A peristaltic pump squeezes soft tubes between its rollers and this part, which hangs under a hinged lid. Dimensions are from the rotor's axis.

- Eight rollers of 10 mm on a 60 mm circle, between discs whose inner faces are 28 mm to each side.
- Up to twelve tubes side by side at 4.5 mm pitch, 2.6 mm outside and 0.9 mm bore. Squeezed, they must measure 1.3 mm.
- At least two rollers must close every tube at all times.
- The lid's underside is 54 mm above the axis when shut. Four shoulder screws with M4 ends hang from it, at ±18 mm along the axis and ±24 mm across. Springs round them are 10 mm long at work and press with 165 N in all.
- The lid's hinge lies 45 mm behind and 59 mm above the axis; opening must clear the rollers, and also the latch's 10 mm catch roller, whose middle lies 45 mm in front of the axis and 37 mm above it. Once the lid is unlatched, the springs push the part up to 0.8 mm further from it.
- Tubes slide a little on the surface. 450 a year.

Acetal slides well on soft tubing and machines cleanly, so the shoe is milled from it, standing on end, and the arc is cut in one pass along its length.

Roller tips run at 35 mm radius; adding 1.3 mm gives an arc of 36.3 mm. Rollers are 45° apart, so two of them need 90°, and the arc covers 91° before its ends are rounded. It isn't centred. From the crown it runs 54° to the front but only 37° to the rear: at 37° the lip starts to move just clear of the rollers as the lid opens, while a 54° rear lip would swing into them. With the part 0.8 mm lower on its screws, the rear lip still passes the roller tips at 0.7 mm, and the front lower corner passes the catch roller at 0.8 mm, thanks to its 3 mm radius; left square, it would strike.

Both ends of the arc are rounded to 0.5 mm, because every roller squeezes the soft tubes over them, and sharp edges would cut into the tubes in time. The rounding takes 0.7° off the arc, which still covers 90.3°.

The length of 54 mm covers the outermost tubes, which reach 26 mm from the middle, and leaves 1 mm to each disc. The top lies at 44 mm, which gives the springs their 10 mm. Four M4 holes, 10.5 mm deep, leave about 4.5 mm of plastic below them.

CAD program (build123d, mm):

```python
"""Platen. Its arc covers two roller pitches. The rear lip is the shorter one, so that it swings clear of the rollers."""

import math
from build123d import *

ROLLER_CIRCLE = 60
ROLLER_D = 10
TUBE_SQUEEZED = 1.3
PLATEN_R = (ROLLER_CIRCLE + ROLLER_D) / 2 + TUBE_SQUEEZED
PLATEN_HALF, PLATEN_WIDE, PLATEN_TOP, PLATEN_ARC, PLATEN_SCREWS = 34, 27, 44, (54, 37), [(x, y) for y in (-24, 24) for x in (-18, 18)]
PLATEN_EDGE = 0.5  # radius at both ends of the arc, where the rollers squeeze the tubes over them
ADD = Mode.ADD
CUT = Mode.SUBTRACT
WAYS = {"X": (1, 0, 0), "Y": (0, 1, 0), "Z": (0, 0, 1)}


def across(axis, at):
    return {"X": Plane.YZ.offset(at), "Y": Plane.XZ.offset(-at), "Z": Plane.XY.offset(at)}[axis]


def line_through(corners, closed=False):
    """Straight lines from corner to corner, rounded where a corner has a radius."""
    spots, ends, edges = [Vector(*c[:2]) for c in corners], [], []
    for k, (c, p) in enumerate(zip(corners, spots)):
        if len(c) < 3 or not c[2]:
            ends.append((p, None, p))
            continue
        back, on = (spots[k - 1] - p).normalized(), (spots[(k + 1) % len(spots)] - p).normalized()
        half = math.acos(back.dot(on)) / 2
        leg, crown = c[2] / math.tan(half), c[2] / math.sin(half) - c[2]
        ends.append((p + back * leg, p + (back + on).normalized() * crown, p + on * leg))
    for k, (a, middle, b) in enumerate(ends):
        if middle is not None:
            edges.append(Edge.make_three_point_arc(a, middle, b))
        if (closed or k < len(ends) - 1) and ((ahead := ends[(k + 1) % len(ends)][0]) - b).length > 1e-5:
            edges.append(Edge.make_line(b, ahead))
    return Wire(edges)


def prism(axis, a, b, corners, mode=ADD):
    with BuildSketch(across(axis, a)) as outline:
        add(Face(line_through(corners, closed=True)))
    extrude(outline.sketch, b - a, dir=WAYS[axis], mode=mode)


def rounds(axis, a, b, d, at=((0, 0),), mode=ADD):
    with BuildSketch(across(axis, a)) as circles:
        with Locations(*at):
            Circle(d / 2)
    extrude(circles.sketch, b - a, dir=WAYS[axis], mode=mode)


def holes(axis, a, b, d, at=((0, 0),)):
    rounds(axis, a, b, d, at, CUT)


def polar(r, angle, u=0, v=0):
    return (u + r * math.cos(math.radians(angle)), v + r * math.sin(math.radians(angle)))


def pair(u):
    return (-u, u)


front, rear = (polar(PLATEN_R, 90 - arc)[1] for arc in PLATEN_ARC)
with BuildPart() as platen:
    prism("X", *pair(PLATEN_WIDE), [(-PLATEN_HALF, front, 3), (0, front), (0, rear), (PLATEN_HALF, rear), (PLATEN_HALF, PLATEN_TOP, 3), (-PLATEN_HALF, PLATEN_TOP, 3)])
    holes("X", *pair(PLATEN_WIDE), 2 * PLATEN_R)
    fillet([e for e in platen.edges().filter_by(Axis.X) if abs(math.hypot(e.center().Y, e.center().Z) - PLATEN_R) < 0.01], PLATEN_EDGE)
    holes("Z", PLATEN_TOP - 10.5, PLATEN_TOP, 4, PLATEN_SCREWS)  # M4

result = platen.part
```
